The boom of a small jib crane is held up by a tie rod. This piece sits on top of the boom's post, carries the upper swing bearing and anchors the tie.

Measured from the swing axis and the post's top face:
- The post is 100 square, with four M12 threads at ±36 / ±36.
- A flanged bush enters from above on the axis: seat 48 in diameter, body 29 long, flange 4 thick.
- A fixed plate lies 36 above the post; the flange needs 2 of play below it.
- The tie ends in an eye 20 thick and 18 in radius, on a 16 mm pin. The pin lies crosswise, 88 out and 15 up.
- The tie pulls 28 kN outward, 11 degrees below level. The bearing holds back 25 kN.
- Service is indoors; 120 are needed a year.

Both large forces meet here, so one solid piece carries them. The tie's pull runs straight to the bush, and the post's screws see only the difference.

The room above the post gives a thickness of 30. I saw the blank from 6061-T6 flat bar and mill a 21 wide fork for the 20 mm eye. Its root lies 60 out, which clears the eye by 10 and leaves 36 of metal to the bush seat. Corners of 8.5 suit a 16 mm cutter.

Each ear is 39.5 wide. Beside the 16 mm pin hole 14 of the thickness remains, so the stress is 28,000 / (2 x 39.5 x 14) = 25 MPa. The block ends 112 out, 16 beyond the hole. Both ears are reamed in line.

The four screw heads sink 13 deep, clear of the plate above. The outer corners are chamfered by 12.

The part in build123d (millimetres):

```python
"""Upper pivot block."""

import math
from build123d import *

UP = (0, 0, 1)
CUT = Mode.SUBTRACT
CLEAR = {3: 3.4, 4: 4.5, 5: 5.5, 6: 6.6, 8: 9, 10: 11, 12: 13.5}
LEAD_IN = 0.8


def corners(x, y, centre=(0, 0)):
    return [(centre[0] + i * x, centre[1] + j * y) for i in (-1, 1) for j in (-1, 1)]


BOOM_W = 100
BLOCK_T = 30
UPRIGHT_PORTS = corners(36, 36)
BUSH_SEAT = 48
KEY_HOLE = 20
BLOCK_SINK = 13
EAR_END, EAR_GAP, EAR_ROOT, EAR_R, EAR_CHAMFER, TIE_PIN_X, TIE_PIN_D = 112, 21, 60, 8.5, 12, 88, 16


def on(point, way=UP, x=None):
    return Plane(point, x_dir=x, z_dir=way)


def outline(points):
    """A polygon; a third number rounds that corner."""
    with BuildSketch() as shape:
        Polygon(*[p[:2] for p in points], align=None)
        for x, y, r in (p for p in points if len(p) == 3):
            fillet(shape.vertices().sort_by_distance((x, y, 0))[0], r)
    return shape.sketch


def rectangle(xs, ys, r=0):
    return outline([(x, y, r) if r else (x, y) for x, y in ((xs[0], ys[0]), (xs[1], ys[0]), (xs[1], ys[1]), (xs[0], ys[1]))])


def span(size, centre=0):
    return centre - size / 2, centre + size / 2


def pad(sketch, z0, z1, plane=Plane.XY, mode=Mode.ADD, taper=0):
    extrude(plane.offset(z0) * sketch, abs(z1 - z0), dir=plane.z_dir * math.copysign(1, z1 - z0), taper=taper, mode=mode)


def block(xs, ys, zs, r=0, plane=Plane.XY, mode=Mode.ADD):
    pad(rectangle(xs, ys, r), *zs, plane, mode)


def disc(d, z0, z1, spots=((0, 0),), plane=Plane.XY, mode=Mode.ADD):
    with BuildSketch() as rounds, Locations(*spots):
        Circle(d / 2)
    pad(rounds.sketch, z0, z1, plane, mode)


def bore(d, z0, z1, spots=((0, 0),), plane=Plane.XY):
    disc(d, z0, z1, spots, plane, CUT)


def turned(profile, plane=Plane.XY, mode=Mode.ADD):
    """Revolves (radius, z) points about the plane's z axis."""
    revolve(plane.location * Rot(90, 0, 0) * outline(profile), Axis(plane.origin, plane.z_dir), mode=mode)


def lead_in(d, z, way=UP):
    """A chamfer at the mouth of a bore, in a face that looks along way."""
    turned([(0, 0), (d / 2 + LEAD_IN, 0), (d / 2 - 1, -LEAD_IN - 1), (0, -LEAD_IN - 1)], on((0, 0, z), way), CUT)


def block_holes():
    bore(BUSH_SEAT, 0, BLOCK_T)
    lead_in(BUSH_SEAT, BLOCK_T)
    bore(CLEAR[12], 0, BLOCK_T, UPRIGHT_PORTS)
    bore(KEY_HOLE, BLOCK_T - BLOCK_SINK, BLOCK_T, UPRIGHT_PORTS)


w = BOOM_W / 2
with BuildPart() as pivot:
    block((-w, EAR_END), (-w, w), (0, BLOCK_T))
    chamfer(pivot.edges().filter_by(Axis.Z).group_by(Axis.X)[-1], EAR_CHAMFER)
    block((EAR_ROOT, 2 * EAR_END), span(EAR_GAP), (0, BLOCK_T), EAR_R, mode=CUT)
    block_holes()
    bore(TIE_PIN_D, -w, w, [(TIE_PIN_X, BLOCK_T / 2)], Plane.XZ)

result = pivot.part
```
